Shoulder hub of a swinging console arm on a milling machine.

It turns on a fixed upright column, 30 mm in diameter, between two collars whose faces are 50.6 mm apart and 50 mm in diameter. From the lower collar two 6 mm pins stand up 5 mm, on opposite sides, 20 mm from the axis. They must limit the swing to 80°: seen from above, with the arm pointing at 0°, one pin may lie anywhere from 85° to 165° anticlockwise.

The arm is a steel tube, 25 mm outside with a 5 mm wall, square to the column at mid-height. Its end lies 19 mm from the axis, and it is joined for good.

Leaning on the keyboard, together with the weight of arm and console, loads the hub with 220 N m. A 30 N push at 0.6 m must not swing the arm. The console's own weight gives about 7 N m of friction; the rest must be adjustable from outside. 120 a year.

Because the tube is joined for good, I weld it, and S355 steel welds well. The hub is turned to 50 mm diameter and 50 mm height, which leaves 0.6 mm of end play between the collars. A milled socket, 25.2 mm wide and 6 mm deep, locates the tube. Welding would pull a finished bore out of round, so the 30.1 mm bore is cut afterwards.

Leaning gives a peak pressure in the bore of about 6 x 220,000 / (30 x 50²) = 18 MPa, which is low for greased steel.

Two curved slots in the underside take the stop pins. They are 6.4 mm wide and 5.5 mm deep, and their centre lines run from 85° to 165°. They leave 1.75 mm of wall toward the bore and 1.8 mm toward the outside.

The push asks for 18 N m. Opposite the tube, an M10 thread takes a brass-tipped screw. At 3.6 kN and a friction of 0.15, the tip and the far wall add 2 x 0.15 x 3,600 x 0.015 = 16 N m, for 23 in all. That is to be tested.

The model, in FreeCAD:

```python
"""Sleeve."""

import math

import FreeCAD as App
import Part
from FreeCAD import Vector

COLUMN_D = 30
TUBE_D = 25
SLEEVE_D = 50
SLEEVE_H = 50
SLEEVE_SEAT = 19
SLEEVE_PIN = 20
STOP_ARC = (85, 165)
STOP_W = 6
STOP_OUT = 5
RUN = 0.1
BRAKE_D = 10


def polar(r, angle):
    """The point at radius r and an angle in degrees."""
    a = math.radians(angle)
    return Vector(r * math.cos(a), r * math.sin(a), 0)


def knuckle(d, height, bore, seat, stop_r):
    """A hub with a socket for a tube along +x; the stop pins of the collar below run in the two arcs of its underside."""
    bottom = Vector(0, 0, -height / 2)
    hub = Part.makeCylinder(d / 2, height, bottom).cut(Part.makeCylinder(bore / 2, height, bottom))
    socket = Part.makeCylinder((TUBE_D + 0.2) / 2, d / 2, Vector(seat, 0, 0), Vector(1, 0, 0))

    start, end = STOP_ARC
    middle = (start + end) / 2
    half_w = (STOP_W + 0.4) / 2
    inner, outer = stop_r - half_w, stop_r + half_w
    cap0 = polar(stop_r, start) + polar(half_w, start - 90)
    cap1 = polar(stop_r, end) + polar(half_w, end + 90)
    arcs = [
        Part.Arc(polar(inner, start), polar(inner, middle), polar(inner, end)),
        Part.Arc(polar(inner, end), cap1, polar(outer, end)),
        Part.Arc(polar(outer, end), polar(outer, middle), polar(outer, start)),
        Part.Arc(polar(outer, start), cap0, polar(inner, start)),
    ]
    profile = Part.Face(Part.Wire([arc.toShape() for arc in arcs]))
    slot = profile.extrude(Vector(0, 0, STOP_OUT + 0.5)).translated(bottom)
    return hub.cut(socket).cut(slot).cut(slot.rotated(Vector(0, 0, 0), Vector(0, 0, 1), 180))


brake = Part.makeCylinder(BRAKE_D / 2, SLEEVE_D, Vector(0, 0, 0), Vector(-1, 0, 0))
sleeve = knuckle(SLEEVE_D, SLEEVE_H, COLUMN_D + RUN, SLEEVE_SEAT, SLEEVE_PIN).cut(brake)

result = sleeve
Part.show(result)
```
